Rock slurry with lumps up to 50 mm is sucked from a seabed cutter's head through a pipe under its boom. This part is the straight front length, one a year. It runs parallel to the boom. At its front end it meets a flange that leans 12.5 degrees from square, its top forward, 1,969 mm along the pipe's axis from the rear joint. There the next length, of the same pipe, climbs away at 18.8 degrees. Clamps for 219 mm pipe hold it 1,040 and 1,770 from the rear joint, and the flange's bore is 195. That bore runs square through the flange's 50.8 mm plate, and its centre lies 11 mm above the pipe's axis where the two meet. The sea surrounds it, so the pressure across its wall is small, but the slurry scours it.

Wear sets the wall here, not pressure. I take 219 mm pipe in S355 with a 12 mm wall: it fits the clamps, and its bore of 195 is the same as the flange's.

The piece is sawn from stock, with both ends cut at an angle. The rear cut leans 9.4 degrees, half of the bend. The next length gets the same cut, so both show the same oval and meet wall to wall for welding. A square end would match the other only at one point. The front cut leans 12.5 degrees and lies flat on the flange. But the bores don't line up there: the flange's centre is 11 mm higher, so at the top 9 mm of the pipe's wall stands in the stream, and only 3 mm bears on the flange. The clamps and the rear joint fix the pipe's axis, so I can't cure that on the pipe. I ask the flange's designer to run the 195 bore along the pipe's axis, 12.5 degrees from square, with its centre kept on the front face and 11 mm lower at the back. The pipe's front cut is drawn for that bore: both then show the same oval, and the pipe's whole wall bears on the flange. The pipe isn't welded on until the flange is bored that way.

The flow turns more sharply than in a bend at the rear joint and, with the flange bored that way, at the flange's front face, 52 mm ahead of the pipe. I expect the pipe to wear first at these two ends. As a plain sawn length it is easy to make again.

CAD program (CadQuery, mm):

```python
"""Slurry nose pipe. z runs forward along its axis from the rear joint, and +y is up in the boom."""

from math import atan2, cos, degrees, radians, tan
import cadquery as cq

T50 = 50.8
PIPE_D = 219
PIPE_WALL = 12
FLANGE_U = 5490
NOSE_W = 30
CRANK = 12.5
SLURRY_W = -505
SLURRY_KNEE = 3350
SLURRY_TOP = (2100, -80)
SLURRY_RISE = degrees(atan2(SLURRY_TOP[1] - SLURRY_W, SLURRY_KNEE - SLURRY_TOP[0]))


def mitre(z, angle):
    """The (y, z) ends of a cut through the axis of the stock at z; the cut rises toward +y."""
    rise = PIPE_D * tan(radians(angle))
    return [(-PIPE_D, z - rise), (PIPE_D, z + rise)]


def flange_u(w):
    """Where the back of the cranked flange lies at the height w."""
    return FLANGE_U + (w - NOSE_W) * tan(radians(CRANK)) - T50 / cos(radians(CRANK))


length = flange_u(SLURRY_W) - SLURRY_KNEE
side = (
    cq.Workplane("YZ")
    .polyline(mitre(0, SLURRY_RISE / 2) + mitre(length, CRANK)[::-1])
    .close()
    .extrude(PIPE_D, both=True)
)

result = (
    cq.Workplane("XY")
    .workplane(offset=-200)
    .circle(PIPE_D / 2)
    .circle(PIPE_D / 2 - PIPE_WALL)
    .extrude(length + 400)
    .intersect(side)
)
```
